- A crane lifts a 2,600 kg machine by two lugs, one on each side. This part goes between a lug and the thin side of the machine, and spreads the pull.
- Datum: the lug's lower end, on its middle plane.
- The lug is a 20 mm plate standing edge-on, its straight edge running from 0 to 176. The centre of its eye lies 120 up and 56 out from that edge.
- The machine's side is 8 mm steel, flat up to 160; above that it bends away.
- Pull: half the machine, 12.8 kN, straight up.
- Permanent joints to both neighbours.
- 50 a year. Painted with the machine, and used indoors.

The eye stands off the side, so the lift also tries to peel the lug away. With a pad 6 mm thick the lever is 62 mm: 12.8 × 62 = 790 N m. Over the 160 mm of flat side that is a couple of about 5 kN, pulling at one end and pressing at the other. A 20 mm edge welded straight to 8 mm sheet would put it on a narrow strip.

The pad is 48 mm wide, which leaves 14 mm on each side of the lug for its welds and moves the outer welds apart. It is as long as the lug's edge, 176, so the lug is backed all the way. Its top 16 mm stand over the bend and carry nothing into the side.

It is laser cut from S235, with 4 mm corners so that the weld to the side can run up one edge, round the lower end and up the other without a break. It stops at 160, where the flat ends: above that the side falls away, by 8 mm at the pad's top edge, which is too much for a fillet to bridge. The lift presses the upper end on and pulls at the lower one, so the weld is whole where it is needed.

CAD program (CadQuery, mm):

```python
"""Lug pad. Its origin is the middle of the face that lies on the machine's side, 88 above the lug's lower end; y runs along the lug's edge, and z outward.
The lug's heights below are counted from a level 104 above its lower end."""

import cadquery as cq

LUG_EYE = (56, 16)
LUG_R = 56
LUG_FOOT = -104
LUG_TOP, LUG_PAD_W, LUG_PAD_T = LUG_EYE[1] + LUG_R, 48, 6  # the pad spreads the lift over the shell

width = LUG_PAD_W
height = LUG_TOP - LUG_FOOT
t = LUG_PAD_T
corner = 4

result = (
    cq.Workplane("XY")
    .rect(width, height)
    .extrude(t)
    .edges("|Z")
    .fillet(corner)
)
```
